In a three-stage forklift mast, this upright forms the far side of both moving stages, so each truck takes two and a year takes 200. Measured from its foot, it carries two roller stubs with 40 mm spigots at 60 and 440 mm, set 5 mm behind its middle line, while the next stage's rollers, 107.7 mm in diameter, run up and down inside it, and it must keep at least 480 mm of overlap with its neighbours after 2,000 mm of travel. Near the top the inner stage needs an M12 stop screw that blocks the fork carriage's rollers, and the middle stage needs seats for four bronze plugs with 6 mm shanks that guide a web passing 4 mm from its open edge; the worst bending, fore and aft, is 8 kN·m.

Rollers inside and a flat back outside call for a channel. I take rolled S355, 140 × 52 mm with 15.9 mm walls, sawn to 2,480 mm. It is 108.25 mm inside, which gives the rollers 0.55 mm of play.

About the strong axis the section modulus is 115,000 mm³, so 8 kN·m makes about 70 MPa. The stub holes lie near the middle of the web, where bending is low, and cost about 1% of the stiffness.

The stop screw's M12 hole is at 2,460 mm, 38 mm off the middle line, in the rollers' path. Each flange's tip has two 6 mm holes, 7 mm deep, at 2,445 and 2,465 mm, for the plugs. Both stages get the same drilling, so one part serves both, and holes that a stage doesn't need stay empty. The stop screw must stay out of the middle stage: there the upper roller has to rise to 2,440 mm, and the screw's 18 mm head would stop it at 2,410 mm.

The model, in FreeCAD:

```python
"""Far stage rail. Its foot is at z = 100, and x points forward."""

import FreeCAD as App
import Part
from FreeCAD import Vector

SIDES = (-1, 1)  # near, far
RAIL_D, RAIL_W, RAIL_T = 140, 52, 25.4 * 5 / 8  # rolled mast channel with walls of 5/8 inch
MAST_Z = 100
STAGE_TOP = 2580
STAGE_STEP = 5
STAGE_ROLLERS_Z = (160, 540)
STUB_D = 40
WEAR_Z = (2545, 2565)
WEAR_SHANK = 6
WEAR_L = 6
RAIL_STOP_X, RAIL_STOP_Z = 38, 2560  # a screw's head keeps the fork carriage in its rails


def bore(at, way, diameter, depth):
    return Part.makeCylinder(diameter / 2, depth, Vector(*at), way)


def rail_section(depth=RAIL_D, wall=RAIL_T):
    """The back of the web lies on the x axis, and the flanges point to +y."""
    a, b = depth / 2, depth / 2 - wall
    corners = [(-a, 0), (a, 0), (a, RAIL_W), (b, RAIL_W), (b, wall), (-b, wall), (-b, RAIL_W), (-a, RAIL_W)]
    points = [Vector(x, y, MAST_Z) for x, y in corners]
    return Part.Face(Part.makePolygon(points + points[:1]))


Y = Vector(0, 1, 0)

WEAR_PLUGS = [(s * (RAIL_D - RAIL_T) / 2, z) for s in SIDES for z in WEAR_Z]


def wear_plug_holes():
    return [bore((x, RAIL_W, z), Vector(0, -1, 0), WEAR_SHANK, WEAR_L + 1) for x, z in WEAR_PLUGS]


side = 1

rail = rail_section().extrude(Vector(0, 0, STAGE_TOP - MAST_Z))
holes = [bore((-side * STAGE_STEP, 0, z), Y, STUB_D, RAIL_T) for z in STAGE_ROLLERS_Z]
holes.append(bore((side * RAIL_STOP_X, 0, RAIL_STOP_Z), Y, 12, RAIL_T))
holes += wear_plug_holes()
rail = rail.cut(holes)

result = rail
Part.show(result)
```
